- Holds the cutting height dial in a mower's left flank. Depths count inward from the dial's face, the rest from its axis (tail and up positive).
- Dial: 35 mm diameter, rim ending 6.7 mm deep. Its hub is 7.7 mm across at its inner end, 29 mm deep, and widens by 0.56° a side toward the face. The rack rests on the cutting deck and turns the dial through a pinion of 9 mm pitch radius. Only its own weight, about 4.5 g, brings it down, so the dial must turn very easily.
- Round hole in the flank: 49.8 mm. The flank is curved, and the bezel should end flush with it.
- Two bosses in the body face down, 1 mm above the axis: at -36, 20 mm deep, and at +37, 24 mm deep, for 4.2 mm screws from below.
- A toothed rack slides vertically, 29 to 33 mm deep, its back edge at -17.
- A guide plate behind the rack, 33.3 mm deep, takes 2.9 mm screws at (-21.5, -8) and (3, -20).
- The reading needs a fixed mark.
- Sun, rain, mud. 30,000 a year.

Dial, rack and guide only work if they stay in line, so one part carries all three and is screwed to the body as a finished unit.

It is a round cup, 49 mm across, cut to the flank's curve. Its 2.2 mm floor lies behind the dial and has an engraved index line. From the floor a tube runs inward as the dial's bearing. Its bore, 7.95 mm at the inner end, widens outward as the hub does, which leaves about 0.25 mm of play all along, and its length keeps the dial from wobbling. A horizontal bar and a short rib end 0.3 mm before the rack and back it. Two longer bosses hold the guide plate.

The bar also takes the two screws into the body. They stand across the mould's pull, so the holes are slots open toward the inside, and no slide is needed. ASA is chosen for the sunlit face.

The index line runs from the floor up the cup's wall and across its rim, 0.4 mm deep. It is 1.2 mm wide at the floor and 1.4 mm at the rim, so that it leaves the mould freely. On the floor alone it would lie 7 mm below the dial's face. Seen from 45° above, it would seem 7 mm higher, which misreads the cut by about 3 mm, and from steeper the cup would hide it. The rim stays in sight, but there it stands about 2.5 mm proud of the dial's face. From 45° above, the line on it therefore seems 2.5 mm lower and still misreads the cut by about 1 mm, and from steeper by more. Only a look square on to the dial gives the true cut.

The part in build123d (millimetres):

```python
"""Dial bezel, about the dial's axis: X points to the tail, Y up, and Z outward from the mower's middle, so the dial's face lies at Z = 170.

BODY_RIBS, DIAL_X, DIAL_Z and BEZEL_LUGS are in the mower's own axes: X to the tail, Y to the right, Z up.
"""

import functools
import math
from bisect import bisect
from itertools import accumulate
from build123d import *

THIN = 2.2  # small mouldings
RIB = 2.0
DRAFT = 0.8
CLEAR_D = 4.6
SMALL_BOSS_D = 6.4
SMALL_PILOT_D = 2.3
BODY_RIBS = [
    [(-523, 0, 50), (-521, 0, 82), (-520, 0, 92), (-519, 0, 104), (-518, 0, 122), (-515, 0, 172), (-505, 0, 212), (-484, 0, 268)],
    [(-523, 46, 50), (-521, 46, 82), (-520, 46, 92), (-519, 46, 104), (-518, 46, 122), (-515, 45, 172), (-505, 44, 212), (-484, 40, 268)],
    [(-519, 92, 50), (-517, 92, 82), (-516, 92, 92), (-515, 91, 104), (-514, 91, 122), (-510, 89, 170), (-499, 86, 212), (-478, 76, 268)],
    [(-505, 133, 50), (-503, 132, 82), (-502, 131, 92), (-501, 130, 102), (-500, 129, 118), (-495, 124, 168), (-487, 120, 212), (-468, 105, 268)],
    [(-469, 164, 50), (-468, 162, 82), (-468, 161, 91), (-467, 160, 100), (-466, 159, 115), (-462, 154, 166), (-458, 149, 211), (-445, 130, 268)],
    [(-421, 186, 50), (-420, 184, 82), (-420, 183, 90), (-420, 182, 97), (-419, 179, 112), (-417, 173, 165), (-415, 166, 210), (-410, 145, 268)],
    [(-366, 209, 50), (-365, 207, 82), (-365, 206, 90), (-365, 201, 95), (-363, 187, 109), (-362, 182, 165), (-360, 171, 212), (-360, 145, 268)],
    [(-300, 217, 50), (-300, 215, 84), (-300, 214, 92), (-300, 207, 98), (-300, 187, 115), (-300, 183, 170), (-300, 168, 215), (-300, 135, 268)],
    [(-230, 218, 50), (-230, 216, 85), (-230, 215, 93), (-230, 207, 101), (-232, 180, 125), (-234, 177, 176), (-234, 160, 222), (-234, 120, 268)],
    [(-170, 209, 50), (-170, 207, 86), (-170, 206, 94), (-171, 200, 104), (-184, 175, 136), (-186, 172, 183), (-186, 153, 229), (-186, 112, 268)],
    [(-131, 200, 50), (-130, 199, 88), (-130, 198, 97), (-134, 194, 107), (-158, 174, 148), (-160, 170, 190), (-158, 148, 233), (-158, 108, 268)],
    [(-112, 200, 50), (-117, 197, 128), (-125, 196, 134), (-128, 190, 138), (-143, 173, 165), (-143, 167, 199), (-140, 145, 236), (-140, 106, 268)],
    [(-90, 200, 50), (-104, 196, 174), (-111, 195, 181), (-113, 187, 184), (-122, 170, 196), (-122, 161, 215), (-118, 141, 242), (-118, 104, 268)],
    [(-60, 200, 50), (-69, 194, 214), (-73, 193, 222), (-74, 184, 224), (-80, 163, 229), (-82, 148, 237), (-82, 128, 252), (-82, 100, 268)],
    [(-20, 200, 50), (-21, 193, 234), (-22, 192, 243), (-22, 182, 244), (-25, 145, 244), (-27, 120, 248), (-28, 100, 257), (-30, 80, 268)],
    [(27, 200, 50), (26, 193, 232), (27, 192, 241), (26, 182, 241), (22, 140, 241), (18, 105, 247), (15, 78, 257), (10, 58, 268)],
    [(70, 202, 50), (58, 195, 220), (56, 194, 229), (52, 183, 231), (44, 138, 236), (38, 98, 243), (32, 68, 256), (24, 48, 268)],
    [(74, 172, 50), (63, 168, 217), (62, 167, 226), (57, 162, 230), (53, 128, 234), (50, 90, 242), (44, 58, 255), (32, 38, 268)],
    [(90, 138, 50), (80, 132, 195), (78, 130, 212), (73, 124, 222), (66, 104, 231), (60, 76, 240), (53, 46, 254), (38, 28, 268)],
    [(109, 75, 50), (102, 72, 185), (99, 70, 205), (93, 66, 217), (84, 57, 228), (74, 44, 239), (62, 26, 253), (42, 14, 268)],
    [(114, 30, 50), (107, 29, 185), (104, 28, 205), (98, 26, 217), (89, 23, 228), (78, 18, 239), (65, 11, 253), (44, 6, 268)],
    [(114, 0, 50), (107, 0, 185), (104, 0, 205), (98, 0, 217), (89, 0, 228), (78, 0, 239), (65, 0, 253), (44, 0, 268)],
]
DIAL_X = -179
DIAL_Z = 165
DIAL_D = 35
BEZEL_D = 49
BEZEL_Y, RACK_Y, RACK_T = 163, 141, 4  # bezel floor, outer face of the rack, both left of the middle
RACK_BACK = -17
BEZEL_LUGS = [(-215, -150), (-142, -146)]
GUIDE_SCREWS = [(-21.5, -8), (3, -20)]  # from the dial's centre
SIDE_VIEW = Plane.XZ  # sketches in (x, z); its normal points to -Y
CUT = Mode.SUBTRACT


def slope(degrees):
    return math.tan(math.radians(degrees))


def oblong(x0, x1, y0, y1, radius=0):
    return [(x0, y0, radius), (x1, y0, radius), (x1, y1, radius), (x0, y1, radius)]


def outline(corners, grow=0.0):
    """A wire through corners (x, y, radius), with every side moved outward by grow."""
    if sum(a[0] * b[1] - a[1] * b[0] for a, b in zip(corners, [*corners[1:], corners[0]])) < 0:
        corners = corners[::-1]
    points, stops = [Vector(c[0], c[1]) for c in corners], []
    for k, point in enumerate(points):
        come, go = (point - points[k - 1]).normalized(), (points[(k + 1) % len(points)] - point).normalized()
        turn = math.atan2(come.cross(go).Z, come.dot(go))
        out = Vector(come.Y + go.Y, -come.X - go.X).normalized()
        point += out * (grow / math.cos(turn / 2))
        if corners[k][2] and abs(turn) > 1e-3:
            radius = max(corners[k][2] + (grow if turn > 0 else -grow), 0.4)
            reach, sag = radius * abs(math.tan(turn / 2)), math.copysign(radius / math.cos(turn / 2) - radius, turn)
            stops.append((point - come * reach, point - out * sag, point + go * reach))
        else:
            stops.append((point,))
    arcs = [Edge.make_three_point_arc(*stop) if len(stop) == 3 else None for stop in stops]
    lines = [Edge.make_line(a[-1], b[0]) for a, b in zip(stops, [*stops[1:], stops[0]])]
    return Wire([edge for pair in zip(arcs, lines) for edge in pair if edge])


def prism(corners, start, end, draft=0.0, grow=0.0, on=Plane.XY):
    """An outline drawn from start to end along the plane's normal; draft narrows it toward the end."""
    first = on.offset(start) * outline(corners, grow)
    if not draft:
        return Solid.extrude(Face(first), on.z_dir * (end - start))
    return Solid.make_loft([first, on.offset(end) * outline(corners, grow - abs(end - start) * slope(draft))], ruled=True)


def peg(place, d, start, end, draft=DRAFT, on=Plane.XY):
    """A round pin, d across at start; draft narrows it toward the end."""
    foot = Plane(on.from_local_coords((place[0], place[1], start)), on.x_dir, on.z_dir * math.copysign(1, end - start))
    length = abs(end - start)
    return Solid.make_cone(d / 2, d / 2 - length * slope(draft), length, foot) if draft else Solid.make_cylinder(d / 2, length, foot)


def pad(corners, start, end, mode=Mode.ADD, draft=DRAFT, grow=0.0, on=Plane.XY):
    add(prism(corners, start, end, draft, grow, on), mode=mode)


def bosses(places, d, root, tip, draft=DRAFT, on=Plane.XY):
    """Bosses that are d across at the tip."""
    add([peg(place, d, tip, root, -draft, on) for place in places])


def holes(places, d, mouth, floor, draft=0.0, on=Plane.XY):
    add([peg(place, d, mouth, floor, draft, on) for place in places], mode=CUT)


def ribs(lines, root, tip, t=RIB, draft=0.6, on=Plane.XY):
    """Ribs along lines ((x, y), (x, y)), t thick at the tip."""
    solids = []
    for a, b in lines:
        a, b = Vector(a), Vector(b)
        side = Vector(a.Y - b.Y, b.X - a.X).normalized() * (t / 2)
        solids.append(prism([(p.X, p.Y, 0) for p in (a - side, b - side, b + side, a + side)], tip, root, -draft, on=on))
    add(solids)


def inside_corners(part):
    """The edges along which two faces meet in a sharp inside corner."""
    seen, corners = {}, ShapeList()
    for face in part.faces():
        for edge in face.edges():
            normal = face.normal_at(edge @ 0.5)
            if edge in seen and seen[edge].cross(normal).dot(edge % 0.5) > 0.5:
                corners.append(edge)
            seen[edge] = normal
    return corners


def rounded(solid, radius, end):
    """A solid whose edges at its low (0) or high (-1) end are rounded."""
    return solid.fillet(radius, solid.edges().group_by(Axis.Z)[end])


def eased(points, rounds):
    """Cuts the corners of a line of points."""
    points = [Vector(p) for p in points]
    for _ in range(rounds):
        cuts = [a + (b - a) * t for a, b in zip(points, points[1:]) for t in (0.25, 0.75)]
        points = [points[0], *cuts[1:-1], points[-1]]
    return points


def even(net, count):
    """Rows at even steps along a net whose corners are rounded off."""
    fine = list(zip(*(eased(line, 5) for line in zip(*net))))
    run = [0, *accumulate(sum((q - p).length for p, q in zip(a, b)) for a, b in zip(fine, fine[1:]))]
    rows = []
    for k in range(count):
        s = run[-1] * k / (count - 1)
        i = min(bisect(run, s), len(run) - 1)
        rows.append([p + (q - p) * ((s - run[i - 1]) / (run[i] - run[i - 1])) for p, q in zip(fine[i - 1], fine[i])])
    return rows


def sunk(net, wall, along):
    """The net moved inward by wall; its first and last rows stay flat across the direction along."""
    heading = lambda a, b, c: sum(((q - p).normalized() for p, q in ((a, b), (b, c)) if p is not q), Vector())
    rows = []
    for i, row in enumerate(net):
        before, after, new = net[max(i - 1, 0)], net[min(i + 1, len(net) - 1)], []
        for j, p in enumerate(row):
            way = heading(row[max(j - 1, 0)], p, row[min(j + 1, len(row) - 1)]).cross(heading(before[j], p, after[j])).normalized() * wall
            if abs(p.Y) < 1e-6:
                way.Y = 0
            new.append(p + way - along * way.dot(along) * (i in (0, len(net) - 1)))
        rows.append(new)
    return rows


def curve(points):
    spans = len(points) - 3
    return Edge.make_bspline(points, [0] * 3 + list(range(spans + 1)) + [spans] * 3, 3)


def flipped(points):
    return [Vector(p.X, -p.Y, p.Z) for p in points[::-1]]


@functools.cache
def body_skin(wall=0.0):
    """The outer form of the mower's body, or the same form moved inward by wall."""
    rings = sunk([eased(ring, 1) for ring in even(list(zip(*BODY_RIBS)), 44)], wall, Vector(0, 0, 1))
    return Solid.make_loft([Wire([curve(ring), curve(flipped(ring))]) for ring in rings])


DIAL_PLANE = Plane((DIAL_X, 0, DIAL_Z), (1, 0, 0), (0, -1, 0))
RACK_IN = RACK_Y - RACK_T
GUIDE_FACE = RACK_IN - 0.3

back, tube_end = BEZEL_Y - THIN, RACK_Y + 0.3
with BuildPart() as bezel:
    add(peg((0, 0), BEZEL_D, back, 185) & DIAL_PLANE.to_local_coords(body_skin()))
    add(rounded(peg((0, 0), BEZEL_D - 7, BEZEL_Y, 185, -4), 1, 0), mode=CUT)
    bosses([(0, 0)], 12.6, back, tube_end)
    ribs([((2 - BEZEL_D / 2, -0.2), (BEZEL_D / 2 - 2, -0.2))], back, tube_end, 2, 0.56)  # root of the bar that carries the lugs
    fillet(inside_corners(bezel.part), 1)
    bosses(GUIDE_SCREWS, SMALL_BOSS_D, back, GUIDE_FACE, 0.6)
    ribs([((BEZEL_LUGS[0][0] - DIAL_X - 6, -0.2), (BEZEL_LUGS[1][0] - DIAL_X + 6, -0.2)), ((RACK_BACK + 1, -16), (RACK_BACK + 6, -16))], back, tube_end, 2.2, 0.56)
    for x, y in BEZEL_LUGS:
        x, r = x - DIAL_X, CLEAR_D / 2
        pad([(x - r - 0.2, GUIDE_FACE, 0), (x + r + 0.2, GUIDE_FACE, 0), (x + r, r - y, 2.2), (x - r, r - y, 2.2)], -5, 5, CUT, 0, on=SIDE_VIEW)
    holes(GUIDE_SCREWS, SMALL_PILOT_D + 0.1, GUIDE_FACE, back - 4, 0.55)
    holes([(0, 0)], 7.95, tube_end, BEZEL_Y, -0.56)
    # Index mark, 0.4 deep in the floor, up the wall and across the rim
    line = prism(oblong(DIAL_D / 2 + 0.7, BEZEL_D / 2 + 1, -0.6, 0.6), BEZEL_Y - 1, 185, -0.56)
    cup = rounded(peg((0, 0), BEZEL_D - 6.2, BEZEL_Y - 0.4, 185, -4), 1.4, 0)  # the cup's hollow, 0.4 larger
    add(line - (DIAL_PLANE.to_local_coords(body_skin(0.4)) - cup), mode=CUT)

result = bezel.part
```
